In a toy car's gear tower, two upright Ø2 steel shafts pass through Ø2.2 holes in a plastic top plate, whose holes open to Ø2.8 on the underside. When the drive is overloaded, a worm lifts its shaft with up to 19 N, and something on the shaft must stop it against that underside. On the other shaft a gear's hub ends 4.7 below the plate, and the same piece should also keep that gear from creeping up. Each shaft needs 0.4 of end play and turns at up to about 1,500 rpm. Pupils fit the piece by hand, without tools; 40,000 a year.

The length follows from the gap: 4.7 less 0.4 of play leaves 4.3. Set on the gear's hub, the collar fills the space and needs no measuring there.

It has to hold 19 N on smooth rod without a screw. A Ø1.92 bore, tight over 3.7 mm between two 0.3 lead-ins, should hold about 100 N. That is also about the push needed to fit it, which a hand can give. The margin is wanted, because the grip may halve as the plastic relaxes.

The outside is Ø4.5. Against a hole that opens to Ø2.8 this leaves a ring of 9.7 mm², so 19 N presses with only 2 MPa on the plate. PP stretches 4 % at the bore without cracking, and a plain ring moulds easily.

The model, in CadQuery:

```python
"""Thrust collar. Bears an upright shaft's lift against the top plate; on the pulley shaft it butts on the gear's hub."""

import cadquery as cq

PRESS_BORE, GUIDE_BORE = 1.92, 2.05  # the collar is tight all along between its lead-ins; the second size only sets how wide they open
LEAD_IN = 0.3
END_PLAY = 0.2  # half of a shaft's end play
COLLAR_D = 4.5
TYRE_D = 63
LONG_POST_L = 35
AXLE_HEIGHT = 6.5
GEAR_FACE = 2
GEAR_L = 4
MOTOR_FLATS = 15.4
AXLE_Z = TYRE_D / 2
FLOOR_Z = AXLE_Z - AXLE_HEIGHT  # top of the lower plate
ROOF_Z = FLOOR_Z + LONG_POST_L  # underside of the top plate
MOTOR_Z = ROOF_Z - MOTOR_FLATS / 2
MOTOR_GEAR_Z = MOTOR_Z - GEAR_FACE / 2
THRUST_COLLAR_Z = MOTOR_GEAR_Z + GEAR_L
THRUST_COLLAR_L = ROOF_Z - 2 * END_PLAY - THRUST_COLLAR_Z  # it holds about 100 N; the worm lifts with 19 N when the axle gear slips


def press_bore(start, end):
    """Bore for a 2 mm shaft, with a lead-in at each open end."""
    tight, mouth = PRESS_BORE / 2, (GUIDE_BORE + LEAD_IN) / 2
    return (
        cq.Workplane("XZ")
        .polyline([
            (0, start),
            (mouth, start),
            (tight, start + LEAD_IN),
            (tight, end - LEAD_IN),
            (mouth, end),
            (0, end),
        ])
        .close()
        .revolve(360, (0, 0, 0), (0, 1, 0))
    )


length = THRUST_COLLAR_L

collar = cq.Workplane("XY").circle(COLLAR_D / 2).extrude(length).cut(press_bore(0, length))

result = collar
```
